- Job: locate the innermost face seal of a rotary vacuum joint, and keep dirt that falls down the bore out of the seal gap.
- Datum: the fixed seal land, z = 0, and the bore axis.
- The seal sits round this part; its bore is 112 mm. The turning flange's face is at z 3.1.
- That flange has a recess of 106 mm diameter up to z 13.7; above and below, both flanges have a bore of 101.6 mm, which must stay clear.
- Two 2 mm pins stand in the land at radius 54, at −2° and 178°.
- A pumped space outside the seal leaves almost no pressure across it.
- Ultra-high vacuum, baked at 150 °C; no pocket may trap gas.
- Needed: 60 a year.

One turned piece does both jobs. A flat foot, 2 mm thick and 111.96 mm across, centres the seal with 0.04 mm of play and stays 1.1 mm below the turning face. A sleeve with a 1.5 mm wall rises from it to z 13 and covers the gap from the bore side. It keeps 0.7 mm from the turning flange, both round its wall and over its end.

The room behind the sleeve would empty slowly through those gaps. A slit 1.5 mm wide, cut through the full height, opens it to the bore. The ring need not be closed, because almost no pressure pushes the seal inward.

The material is bare 6061: easy to turn from tube to a thin wall, and clean in vacuum without a coating. The pin holes lie in the foot, 0.7 mm clear of the sleeve.

The model, in CadQuery:

```python
"""Bore liner. The innermost centring ring. Its sleeve keeps dirt out of the seal gap, and the slit vents the room behind it."""

import cadquery as cq

SLIP = 0.04  # play of pilots and journals, taken off the shaft
BORE = 101.6
LAND_H = 20
INNER_PORT_ANGLE = -92
SEAL_BORES = (112, 131, 150)
RING_T = 2  # lower than the seals
LINER_H, LINER_SLIT, LINER_SLIT_ANGLE = 33, 1.5, 136
LINER_WALL = 1.5
LINER_PIN_R = 54
RING_PIN_D = 2
RING_PIN_ANGLE = INNER_PORT_ANGLE + 90


def half_section(*points):
    """The sketch of a turned piece through points (radius, z)."""
    return cq.Workplane("XZ").polyline(points).close()


sleeve, foot, tall = BORE / 2 + LINER_WALL, (SEAL_BORES[0] - SLIP) / 2, LINER_H - LAND_H
liner = half_section(
    (BORE / 2, 0), (foot, 0), (foot, RING_T), (sleeve, RING_T), (sleeve, tall), (BORE / 2, tall)
).revolve(360, (0, 0, 0), (0, 1, 0))

pins = (
    cq.Workplane("XY")
    .polarArray(LINER_PIN_R, RING_PIN_ANGLE, 360, 2)
    .circle(RING_PIN_D / 2)
    .extrude(tall)
)
slit = (
    cq.Workplane("XY")
    .transformed(rotate=(0, 0, LINER_SLIT_ANGLE))
    .center(BORE / 2, 0)
    .rect(BORE, LINER_SLIT)
    .extrude(tall)
)

result = liner.cut(pins).cut(slit)
```
